A round holding magnet, 65 mm across, stands inside a press arm and needs something to stand on. One per press, 1,500 a year.

The arm's two side plates are 74.48 mm apart inside and 4.76 mm thick. Each has a 6.6 mm hole, and the line through both holes is the datum. The magnet's axis is upright, 7 mm behind that line and midway between the plates. Its base is 6 mm above the line and has an M8 thread, 15 mm deep. There is free space below, and 20 mm fore and aft of the line.

The magnet normally holds about 420 N upwards. If someone tears the handle off it, it pulls with its full 1,670 N before it lets go. The part must go in after the arm is welded and painted.

A piece of 30 x 12 mm flat bar in S235 does this with a saw cut and three drilled holes. Its middle height lies on the datum line, so its top face comes 6 mm above, where the magnet's base belongs. The length is 74.18 mm, 0.3 mm less than the gap, so it slides in past the paint. Each end is tapped M6, 12 mm deep, for a screw through the side plate.

A 9 mm hole, 7 mm behind the middle, takes an M8 x 25 screw from below, with 13 mm of thread in the magnet.

At 1,670 N the bar bends between its ends: 1670 x 74 / 4 = 31 Nm, over 504 mm³ beside the hole, is 61 MPa. The offset also twists it, by 3 Nm in normal use and 12 Nm at worst. Only friction at the ends holds that, so both M6 screws must be fully tightened. It is zinc plated.

CAD program (CadQuery, mm):

```python
"""Magnet block."""

import cadquery as cq

PLATE = 4.76
ARM_OUT = 42
ARM_IN = ARM_OUT - PLATE
MAGNET_X = -110
SIDE_SCREW_X = -103
BLOCK_W = 30
BLOCK_H = 12
MAGNET_AT = (MAGNET_X - SIDE_SCREW_X, 0)  # the magnet's screw hole, from the middle of the block


def tapped(d, depth, pitch):
    """A blind tapped hole down from z = 0, with the drill's run-out and point."""
    core, floor = (d - pitch) / 2, -depth - 3 * pitch
    return (
        cq.Workplane("XZ")
        .polyline([(0, 0), (d / 2, 0), (d / 2, -depth), (core, -depth), (core, floor), (0, floor - 0.6 * core)])
        .close()
        .revolve(360, (0, 0, 0), (0, 1, 0))
    )


BLOCK_L = 2 * ARM_IN - 0.3

block = (
    cq.Workplane("XY")
    .box(BLOCK_W, BLOCK_L, BLOCK_H)
    .faces(">Z")
    .workplane(origin=(0, 0, 0))
    .pushPoints([MAGNET_AT])
    .hole(9)
)
for s in (-1, 1):
    block = block.cut(
        tapped(6, 12, 1).rotate((0, 0, 0), (1, 0, 0), -90 * s).translate((0, s * BLOCK_L / 2, 0))
    )

result = block
```
